Keep dust and splashes out of a robot joint where its plastic lid meets the cast housing.
- The housing's rim is cut at a slant, so it is a flat elliptical band: half-axes 62.7 x 58.5 mm outside, 58.4 x 54.5 mm inside.
- The lid's edge faces it as a parallel band that begins at half-axes 60.6 x 56.6 mm and reaches beyond the rim.
- Three screws pull the lid down on fixed pillars, which leave a gap of 1.35 mm all round.
- The lid is thin plastic and must not bow between its screws.
- It is opened for service and closed again by hand.
- 6,000 a year.

The pillars fix the gap, so the seal must fill it with little force. Solid rubber would push the thin lid up between the screws. Closed-cell foam, 2 mm thick, is squeezed to 1.35 mm, about a third, and still takes up small errors in both faces.

The outline follows the rim: 62.7 x 58.5 mm half-axes outside. Inside it keeps 0.6 mm back from the housing's edge, so the foam doesn't hang into the joint. That leaves a band 3.4 mm wide at the narrow sides, of which the lid's edge presses the outer 1.9 mm.

It is a flat ring without holes, since the screws stand inside it. One stroke of a steel-rule die cuts it from sheet, down to the backing paper, which keeps the narrow ring in shape until it is stuck on.

The foam has a self-adhesive back, which sticks to the housing's rim over the band's full 3.4 mm. In the arm's shoulder and elbow the lid faces sideways, so a loose ring would drop off the rim before the lid is on, and where it slipped inward by 1.9 mm the lid would no longer press it. The rim is wiped free of grease before the ring goes on. The side toward the lid has no adhesive, so the lid comes off for service and the ring stays on the housing.

The part in build123d (millimetres):

```python
"""Large gasket."""

from math import cos, radians
from types import SimpleNamespace as Sizes
from build123d import *

SLANT = 21  # of the seam between housing and lid
NIP = 0.15  # the output bearing stands proud of its seats by more than its width's tolerance, so that the screws squeeze its rings
WAVE_WASHER = 0.6
GASKET = 2
BIG = Sizes(r=54.5, ring=12, flange=6, gap=4.5, bolts=10, m=4, bolt=14, washer=0.8, bolt_r=46, eye=9, twist=12, open_r=41, align=80)
SLIM = Sizes(r=37.5, ring=7.5, flange=4, gap=3, bolts=8, m=3, bolt=10, washer=0.5, bolt_r=31, eye=7.2, twist=14, open_r=26.5, align=9)
LARGE_SUPPLY = Sizes(poles=2, pitch=5, w=10.2, h=5.2, long=(9, 16), hole=1.6, amps=20)
LARGE_PHASES = Sizes(poles=3, pitch=4, w=13.2, h=5.2, long=(9, 16), hole=1.6, amps=20)
SMALL_SUPPLY = Sizes(poles=2, pitch=2.2, w=4.8, h=2, long=(6, 7.5), hole=1, amps=6.5)
SMALL_PHASES = Sizes(poles=3, pitch=2.2, w=7, h=2, long=(6, 7.5), hole=1, amps=6.5)
LARGE = Sizes(
    name="Large", end=BIG, r=58.5, axis=75.4, seam=112, top=144.4, blend=8, crown=450, tilt=5, edge=9, taper=3,
    wall=4, floor=26, barrel_r=46.5, post=0, post_r=48.5, post_m=4, pin_r=47, star_r=44.5, wire_r=50.5, wire=24, board_r=53, inlet=(-36, 7),
    cross=(60, 90, 13), cross_pitch=74.2, clamp_r=48.25, clamp=4, clamp_screws=16, clamp_screw=12, out_seal=(70, 78, 5), hub=3, dish=(19, 4),
    m=4, flange_screws=(16, 24.5, 20), dowel=(4, 10, 17.5), tube=(16, 13), wire_way=12,
    gear=25, spline=(85, 10), spline_screws=(12, 37.5, 18), teeth_d=63.5, cup=21.8, boss=(40, 20, 5.3), cup_screws=(8, 15, 16), washer=3,
    hatch=64, front_flange=3, front_screws=(4, 36.5, 10), front_m=3,
    in_seal=(24, 32, 4), bearing=(25, 37, 7), bearing_name="6805", nose=22, flats=20.5, clip=(21, 1.2), tail=23, tube_bearing=(15, 21, 4),
    stator=(85, 63, 13), heads=5.5, rim=2.2, rotor=51, code_r=(21, 17), plate_r=26,
    supply=LARGE_SUPPLY, phases=LARGE_PHASES, core=1.8, amps=18,
    rated=67, peak=150)
SMALL = Sizes(
    name="Small", end=SLIM, r=38.5, axis=53.6, seam=78.5, top=112, blend=5, crown=300, tilt=0, edge=7, taper=1.2,
    wall=3.5, floor=21, barrel_r=28.5, post=60, post_r=31, post_m=3, pin_r=29.5, star_r=27.2, wire_r=32, wire=20, board_r=34.5, inlet=(-20, 1),
    cross=(30, 55, 10), cross_pitch=42.1, clamp_r=31, clamp=3, clamp_screws=8, clamp_screw=8, out_seal=(40, 47, 4), hub=2, dish=(7.5, 3),
    m=3, flange_screws=(6, 11.5, 16), dowel=(2.5, 8, 12.3), tube=(9, 6), wire_way=5.5,
    gear=14, spline=(50, 6), spline_screws=(6, 22, 12), teeth_d=35.6, cup=18.5, boss=(23, 11, 3), cup_screws=(6, 8.5, 12), washer=2,
    hatch=36, front_flange=2.2, front_screws=(3, 20.8, 8), front_m=2.5,
    in_seal=(16, 22, 3), bearing=(17, 26, 5), bearing_name="6803", nose=15, flats=13.5, clip=(14.3, 1), tail=15, tube_bearing=(8, 12, 3.5),
    stator=(50, 35, 8), heads=4, rim=1.6, rotor=26, code_r=(15, 11), plate_r=15,
    supply=SMALL_SUPPLY, phases=SMALL_PHASES, core=1.4, amps=6,
    rated=7.8, peak=28)
SHIELD = 3
FRICTION_RING = 2.1
CODE_RING = 6.4
BOARD = 1.6
PLATE = 1
STANDOFFS = (15, 8, 5)  # shield to board, board to cover plate, cover plate to lid
PIN_COLLAR = 4.5
for j in (LARGE, SMALL):  # heights along the axis, from the output face
    j.room_r = j.r - j.wall
    j.cross_z = j.end.ring
    j.face_z = j.cross_z + NIP
    j.cup_z = j.cross_z + j.cross[2] + j.hub
    j.spline_z = j.cup_z + j.cup
    j.bulkhead_z = j.spline_z + j.spline[1]
    j.cam_z = j.bulkhead_z - 0.3
    j.seal_z = j.cam_z + 1
    j.front_z = j.seal_z + j.in_seal[2] + 1.1
    j.motor_floor = j.front_z + j.bearing[2] - 1
    j.ledge_z = j.motor_floor - j.front_flange
    j.stack_z = j.motor_floor + 1 + j.heads
    j.deck = j.stack_z + j.stator[2] + j.heads + j.bearing[2] - 3.5
    j.shield_z = j.deck + SHIELD
    j.rear_z = j.shield_z + 2 - WAVE_WASHER - j.bearing[2]
    j.star_z = j.shield_z + PIN_COLLAR + 0.5
    j.code_z = j.star_z + FRICTION_RING
    j.board_z = j.shield_z + STANDOFFS[0]
    j.board_top = j.board_z + BOARD
    j.plate_z = j.board_top + STANDOFFS[1]
    j.lid_z = j.plate_z + PLATE + STANDOFFS[2]
    j.pin = j.post + 60
    j.star_bore = j.tail + 1
    j.tube_bearing_z = j.code_z + CODE_RING - j.tube_bearing[2]
j = LARGE

with BuildPart() as gasket:
    with BuildSketch():
        Ellipse(j.r / cos(radians(SLANT)), j.r)
        Ellipse((j.room_r + 0.6) / cos(radians(SLANT)), j.room_r + 0.6, mode=Mode.SUBTRACT)
    extrude(amount=GASKET)  # the self-adhesive back is at z = 0, on the housing's rim

result = gasket.part
```
